- An upper damper mount for a delivery van, four per van, 2,000 a year.
- It hangs from the flat underside of a steel tube 50 mm wide with a 3 mm wall and 6 mm corner radii. That underside is the datum.
- It holds a damper eye 34 mm in diameter and 30 mm long, with a 22 mm sleeve 39.5 mm long, on an M12 x 70 bolt. The bolt's axis is level and runs along the tube, under its middle, 38 mm below the datum.
- The damper leans up to 13 degrees from upright, square to the bolt, and swings a few degrees as the wheel moves.
- Worst load: two of the four also carry a coil spring. At 3 g, 5.5 kN of sprung wheel load with a lever ratio of 0.70 puts 24 kN upward into the bolt.
- It sits in road spray.

A fork does this job, and one folded strip makes both cheeks and the web that is welded to the tube. I cut it by laser from 4 mm S235 and fold it to a U that is 40 mm wide inside. The bolt closes the last 0.5 mm onto the eye's sleeve.

At 24 kN and 13 degrees the cheeks see compression and bending together. At their top, two cheeks of 44 x 4 mm carry about 67 MPa from the push and 79 MPa from the 5.4 kN side force at 38 mm. That makes about 146 MPa, below the 235 MPa yield.

The 44 mm width stays within the 50 mm tube, whose rounded corners leave a groove for the weld. The weld must also fill the grooves between the tube and both folds. Their outer radius is 8 mm, so the middle of each cheek stands 6 mm outside the web's flat, and without that weld 12 kN a cheek would bend the 4 mm strip there with about 610 MPa, far past its yield. The web's lower face is 34 mm above the bolt, so the 17 mm radius of the eye swings clear. In the 12.5 mm holes the bolt presses with 250 MPa, so they may bed in at 3 g.

The part in CadQuery (millimetres):

```python
"""Damper bracket. The origin is on the bolt's axis, midway between the cheeks; x runs along the bolt and z up, so the tube's underside is at z = 38."""

import cadquery as cq

RAIL_Y = 400
RAIL_H = 100
RAIL_TOP = 690
RAIL_LOW = RAIL_TOP - RAIL_H
BRACKET_T = 4
UPPER_EYE = (RAIL_Y, 552)
CLEVIS_H = RAIL_LOW - UPPER_EYE[1]
EYE_W = 40

half, top = EYE_W / 2 + BRACKET_T, CLEVIS_H

gap = (
    cq.Workplane("XY", origin=(0, 0, -20))
    .box(EYE_W, 44, top - BRACKET_T + 20, centered=(True, True, False))
    .edges("|Y and >Z").fillet(4)
)
bolt_hole = cq.Workplane("YZ").circle(12.5 / 2).extrude(half, both=True)

clevis = (
    cq.Workplane("XY", origin=(0, 0, -20))
    .box(2 * half, 44, top + 20, centered=(True, True, False))
    .edges("|Y and >Z").fillet(4 + BRACKET_T)
    .edges("|X and <Z").fillet(16)
    .cut(gap)
    .cut(bolt_hole)
)

result = clevis
```
